The cutting height of a robotic mower is set by a knob on the sealed lid. This part links the knob to a nut that lifts the cutter. Heights are from the lid's top face, on the knob's axis.

- Lid bearing: a bore of 20.2 mm at the top, widening to 20.6 mm, from 0 down to −24.6 mm.
- Knob: a recess 9.1 mm round with flats 6.9 mm apart. The recess ends at +13 mm, and the head of one 3.5 × 13 mm tapping screw bears at +15.5 mm. The knob rests on the lid.
- Nut: 64.9 mm bore, with four inward teeth 2.2 mm high and 16 degrees long. They are 3.0 mm wide at the tip, with 30 degree flanks. Their middle travels from −84 to −54 mm.
- The nut must rise 30 mm in 300 degrees, as the knob turns clockwise seen from above. Its teeth lean to suit a right-hand thread.
- The cutter motor, 48 mm across, moves with the nut. Its top travels from −102 to −72 mm.
- Rain must not pass the bearing, and the setting must hold by itself.
- Loads: 91 N upward, 1 N m at the knob.
- 20,000 a year.

Thirty millimetres in 300 degrees gives a lead of 36 mm, and four starts match the nut's teeth. The thread is 60 mm at its root and 64.4 mm at its crest.

At the highest setting the motor's top stands 18 mm inside the drum, whose lower end is at −90 mm. So the drum is a hollow bell, 56.8 mm wide inside and 53.4 mm between its flats.

Glass-filled nylon keeps the thin bell stiff. The mould splits along the axis, with a core from each end. Two flats, 57.2 mm apart, lie along the parting: they remove the undercut in the thread there and keep any flash clear of the nut.

The neck is 20 mm across. Its groove takes a 17 × 2 mm O-ring, which seals the bearing and holds the setting by friction. The shoulder below the neck meets the lid's bearing with 0.4 mm of play and takes the upward load. Above, a stub with two flats drives the knob.

CAD program (FreeCAD, mm):

```python
"""Height drum. Z points up from the floor, and the lid's top face is at Z = 208 (TOWER_Z)."""

import math
import FreeCAD as App
import Part
from FreeCAD import Vector

THIN = 2.5  # small mouldings
DRAFT = 1
PILOT = 2.8
PILOT_DEPTH = 11.5
TOWER_Z = 208
DRUM_R, DRUM_Z, DRUM_FLAT, THREAD_END_Z, THREAD_DEPTH, LEAD, STARTS = 30, (118, 183), 28.6, 164, 2.2, 36, 4
NUT_Z, NECK_D, NECK_RING, NECK_RING_Z, STUB_D, STUB_Z = (135, 143), 20, (17, 2), 200, 9, 221


def slope(angle):
    return math.tan(math.radians(angle))


def polar(r, angle, z):
    return Vector(r * math.cos(math.radians(angle)), r * math.sin(math.radians(angle)), z)


def pad(x, y, z, draft=DRAFT):
    """A block that has its size at z[0] and narrows toward z[1]."""
    def rim(height, out):
        x0, x1, y0, y1 = min(x) - out, max(x) + out, min(y) - out, max(y) + out
        return Part.makePolygon([Vector(x0, y0, height), Vector(x1, y0, height), Vector(x1, y1, height),
                                 Vector(x0, y1, height), Vector(x0, y0, height)])
    return Part.makeLoft([rim(z[0], 0), rim(z[1], -abs(z[1] - z[0]) * slope(draft))], True, True)


def boss(d, z0, z1, draft=DRAFT):
    """A round boss or core pin that has diameter d at z0 and narrows toward z1."""
    high = abs(z1 - z0)
    return Part.makeCone(d / 2, d / 2 - high * slope(draft), high, Vector(0, 0, z0), Vector(0, 0, 1 if z1 > z0 else -1))


def turned(profile):
    """A body of revolution about Z through (r, z)."""
    points = [Vector(r, 0, z) for r, z in profile]
    return Part.Face(Part.makePolygon(points + points[:1])).revolve(Vector(0, 0, 0), Vector(0, 0, 1), 360)


def pilot(seat, way=1, depth=PILOT_DEPTH):
    return boss(PILOT, seat - way * 0.3, seat + way * depth, 0.5)


def thread(z0, z1):
    """The drum's four-start thread between two heights; a crest points along X at the middle of the nut."""
    root, crest, pitch = DRUM_R, DRUM_R + THREAD_DEPTH, 360 / STARTS
    flank = THREAD_DEPTH * slope(30) * 360 / LEAD
    half, start, edges = (pitch / 2 - flank) / 2, (z0 - sum(NUT_Z) / 2) * 360 / LEAD, []
    corners = [(crest, -half), (crest, half), (root, half + flank), (root, pitch - half - flank), (crest, pitch - half)]
    for k in range(STARTS):
        turn = start + k * pitch
        for (ra, a), (rb, b) in zip(corners, corners[1:]):
            edges.append(Part.Arc(polar(ra, a + turn, z0), polar((ra + rb) / 2, (a + b) / 2 + turn, z0),
                                  polar(rb, b + turn, z0)).toShape())
    # a straight sweep, turned by a helix
    helix = Part.makeHelix(LEAD, z1 - z0, 1)
    helix.translate(Vector(0, 0, z0))
    sweep = Part.BRepOffsetAPI.MakePipeShell(Part.makePolygon([Vector(0, 0, z0), Vector(0, 0, z1)]))
    sweep.setAuxiliarySpine(helix, True, 0)
    sweep.add(Part.Wire(edges))
    sweep.build()
    sweep.makeSolid()
    return sweep.shape()


def stub(foot):
    """The drum's end, with two flats for the knob."""
    # the quarter turn puts the cone's seam where the flats remove it
    end = boss(STUB_D, STUB_Z, foot, -0.7).rotated(Vector(0, 0, 0), Vector(0, 0, 1), 90)
    return end.common(pad((-6, 6), (-3.4, 3.4), (STUB_Z, foot), -0.7))


def flats(x, z):
    points = [Vector(x, 0, z), Vector(x - 1, 40, z), Vector(1 - x, 40, z), Vector(-x, 0, z), Vector(1 - x, -40, z), Vector(x - 1, -40, z)]
    return Part.Face(Part.makePolygon(points + points[:1])).extrude(Vector(0, 0, 200))


(low, top), neck, groove = DRUM_Z, NECK_D / 2, NECK_RING[0] / 2
drum = thread(low, THREAD_END_Z)
drum = drum.fuse(turned([(0, THREAD_END_Z), (DRUM_R - 0.2, THREAD_END_Z), (DRUM_R - 0.2, top - 2), (neck, top), (neck, NECK_RING_Z - 1.4), (groove, NECK_RING_Z - 1.4), (groove, NECK_RING_Z + 1.4), (neck, NECK_RING_Z + 1.4),
                         (neck, TOWER_Z - 0.8), (neck - 0.8, TOWER_Z + 0.1), (0, TOWER_Z + 0.1)]))
drum = drum.fuse(stub(TOWER_Z))
drum = drum.common(flats(DRUM_FLAT, low - 1))  # flats at the mould's parting
drum = drum.cut(boss(2 * DRUM_R - 3.2, low - 1, top - THIN - 1.2, 0.5).common(pad((1.9 - DRUM_FLAT, DRUM_FLAT - 1.9), (-40, 40), (low - 1, top), 0.5)))
drum = drum.cut(boss(13.4, top - THIN - 2, TOWER_Z - THIN)).cut(pilot(STUB_Z, -1))

result = drum.removeSplitter()
Part.show(result)
```
